This cover closes the rear axle of a small tow tractor and carries what stands above it. Datum: axle line at y = 0, floor at z = 0, x from the middle; y runs rearward.

- Fits between side frames 850 mm apart; its front meets the floor plate's end at y = -74, which spans z = 40 to 70.
- Clears two wheels, 130 mm across, centred at z = 65.
- Back panel, posts and hitch plate are welded on a level face at z = 157, from y = -30 to 65. They bring 500 N at z = 1,133 and 2,900 N at z = 200, both rearward. Eight ribs inside will follow your section.
- Upright rear face at y = 115: M8 at x = ±130, z = 58 and 87; M5 at x = ±75, z = 70; room at z = 66 for a cable and screw heads at x = ±22.
- Cables enter in front at x = 0 and 191, below z = 91, and leave upward through 28 mm grommets at x = 26 and 191, y = 30.
- 200 a year.

One folded sheet can be wheel cover, rear wall and footing at once. It is 5 mm S235, laser-cut, bent four times and welded in at 850 mm width. The ribs underneath take the bending from panel and hitch, so the sheet can stay this thin. It still gives the M8 screws four turns of thread.

The level top runs from y = -35 to 73, a little past the footing that is asked for. Its underside is at 152 mm, 22 mm above the wheels. The tightest place is the front wall, whose inner face passes the tyres with 4 mm. Sloping faces join the top to both upright walls.

Cable ways are cut in the flat blank: two slots 36 mm wide, open at the front wall's lower edge, and two 28 mm holes in the top. In the rear wall, a 58 × 16 mm slot takes the scanner's cable and both screw heads.

The part in build123d (millimetres):

```python
"""Axle housing. Here the axle line lies at y = 820, not at y = 0; x and z are as in the brief."""

from build123d import *

Z = Vector(0, 0, 1)
SIDES = (1, -1)
HALF, FRAME_T = 440, 15
INNER = HALF - FRAME_T
FLOOR_END = 746
DUCT_W, DUCT_Z = 36, 91  # cable ways under the platform
HOUSING_Z, HOUSING_END, HOUSING_T = 157, 935, 5
HOUSING_LINE = [(HOUSING_END, 45), (HOUSING_END, 115), (893, HOUSING_Z), (785, HOUSING_Z), (FLOOR_END, 120), (FLOOR_END, 55)]
PANEL_Y = 830
POST_W = 60
POST_D = 40
POST_Y = PANEL_Y + POST_D / 2
RISER_D = 28
HITCH_RISER_X = 26
LADDER_X = 266
LADDER_PLAY = 3
BLOCK_W = 42
POST_X = LADDER_X - LADDER_PLAY - BLOCK_W - POST_W / 2
DUCT_XS = (0, POST_X)
EYE_HOLES = [(-22, 20), (22, 20)]
REAR_EYE_Z = 46
REAR_PLATE_HOLES = [(-75, 0), (75, 0)]
REAR_PORT = (58, 16)
REAR_PLATE_Z = REAR_EYE_Z + EYE_HOLES[0][1] + 4
SKID_HOLES = [(s * 130, z) for s in SIDES for z in (58, 87)]


def moved(points, by):
    return [(x + by[0], y + by[1]) for x, y in points]


def beside(points, t):
    """The line that runs t to the left of the one through points."""
    line = [Vector(p) for p in points]
    lefts = [Z.cross(b - a).normalized() for a, b in zip(line, line[1:])]
    return [p + (m + n) * (t / (1 + m.dot(n))) for p, m, n in zip(line, lefts[:1] + lefts, lefts + lefts[-1:])]


def folded(points, t, radius):
    """The section of a folded sheet; its metal lies left of the line through points."""
    line, other = [Vector(p) for p in points], beside(points, t)
    with BuildSketch() as section:
        Polygon(*line, *other[::-1], align=None)
        for before, corner, after, across in zip(line, line[1:], line[2:], other[1:]):
            outer, inner = (corner, across) if (corner - before).cross(after - corner).Z > 0 else (across, corner)
            fillet(section.vertices().sort_by_distance(outer)[0], radius + t)
            fillet(section.vertices().sort_by_distance(inner)[0], radius)
    return section.sketch


with BuildPart() as housing:
    extrude(Plane.YZ * folded(HOUSING_LINE, HOUSING_T, 6), amount=INNER, both=True)
    with BuildSketch(Plane.XZ.offset(-FLOOR_END)):
        with Locations(*[(x, HOUSING_LINE[-1][1]) for x in DUCT_XS]):
            RectangleRounded(DUCT_W, 2 * (DUCT_Z - HOUSING_LINE[-1][1]), 5)
    extrude(amount=-HOUSING_T, mode=Mode.SUBTRACT)
    with BuildSketch(Plane.XY.offset(HOUSING_Z)):
        with Locations((POST_X, POST_Y), (HITCH_RISER_X, POST_Y)):
            Circle(RISER_D / 2)
    extrude(amount=-HOUSING_T, mode=Mode.SUBTRACT)
    with BuildSketch(Plane.XZ.offset(-HOUSING_END)):  # for the rear scanner's plate, skid, screw heads and cable
        with Locations(*SKID_HOLES):
            Circle(4)
        with Locations(*moved(REAR_PLATE_HOLES, (0, REAR_PLATE_Z))):
            Circle(2.5)
        with Locations((0, REAR_EYE_Z + EYE_HOLES[0][1])):
            SlotOverall(*REAR_PORT)
    extrude(amount=HOUSING_T, mode=Mode.SUBTRACT)

result = housing.part
```
